We need the seat on which each end of a gantry's bridge is bolted down on site. The datum is where the centrelines of bridge and side beam cross; x points outward along the bridge, y to the rear.

Below is the side beam, a closed tube that reaches from x = -100 to 100. A bracket 200 mm wide, centred on the bridge, carries on from its inner face to x = -365. Both will be welded to your part. The beam's top wall has a 20 mm hole under each thread that you put over it, so that a tap can run right through. Above is the bridge, a closed tube 200 mm deep; its top has an access hole of 111 mm at x = 45. A 10 mm plate under the bridge will copy your outline and holes.

Loads at one end: 1.8 kN down on the bridge's centreline, and 3.5 kN down 280 mm in front of it. A crash into an end stop adds 8.7 kN along the bridge. The joint must go back to the same place after a move. The yearly need is 80.

Nobody can hold a nut inside the closed beam, so the seat itself must carry the threads. That settles a 20 mm plate of S235, which gives the M16 screws 17 to 19 mm of thread.

The front load tries to tip the bridge about the seat's front edge: 3.5 × 180 - 1.8 × 100 = 450 N m. I let the plate stand out 50 mm behind the bridge and put four M16 there, at y = 127. With 227 mm of lever they share only 2 kN, and they are tightened from outside. Four more on a 54 mm square sit under the access hole, where their heads and washers can be reached.

The plate measures 520 x 250 mm, from x = -420 to 100, so the bridge is held over the bracket as well as over the beam. A 12 mm dowel hole at x = 0, y = 127 brings the joint back to its place.

The blank is laser-cut. Threads and dowel hole are finished after welding, which would distort them.

The part in FreeCAD (millimetres):

```python
"""Bridge seat."""

import FreeCAD as App
import Part
from FreeCAD import Vector


def grid(dx, dy, x=0, y=0):
    """Four places on a rectangle of dx by dy about (x, y)."""
    return [(x + i * dx / 2, y + j * dy / 2) for i in (-1, 1) for j in (-1, 1)]


TUBE = 200
BRIDGE_D = 200
SEAT_IN = 420
SEAT_T = 20
SEAT_BACK = 150  # from the bridge's centreline to the seat's rear edge
HAND_HOLE_X = 45  # the bridge's access hole, outward of the side beam's centreline
INNER_BOLTS = grid(54, 54, HAND_HOLE_X)
FLANGE_BOLTS = [(x, 127) for x in (-380, -230, -70, 70)]
DOWEL_D = 12
DOWELS = [(0, 127)]


def pierce(plate, t, d, spots):
    """Round holes through the plate."""
    return plate.cut([Part.makeCylinder(d / 2, 2 * t, Vector(x, y, -t)) for x, y in spots])


def seat_plate(t, bolt_hole, dowel_hole):
    plate = Part.makeBox(SEAT_IN + TUBE / 2, SEAT_BACK + BRIDGE_D / 2, t,
                         Vector(-SEAT_IN, -BRIDGE_D / 2, -t / 2))
    corners = [e for e in plate.Edges if e.BoundBox.ZLength > t / 2]
    plate = plate.makeFillet(3, corners)
    plate = pierce(plate, t, bolt_hole, INNER_BOLTS + FLANGE_BOLTS)
    return pierce(plate, t, dowel_hole, DOWELS)


def make_bridge_seat():
    return seat_plate(SEAT_T, 16, DOWEL_D)


result = make_bridge_seat()
Part.show(result)
```
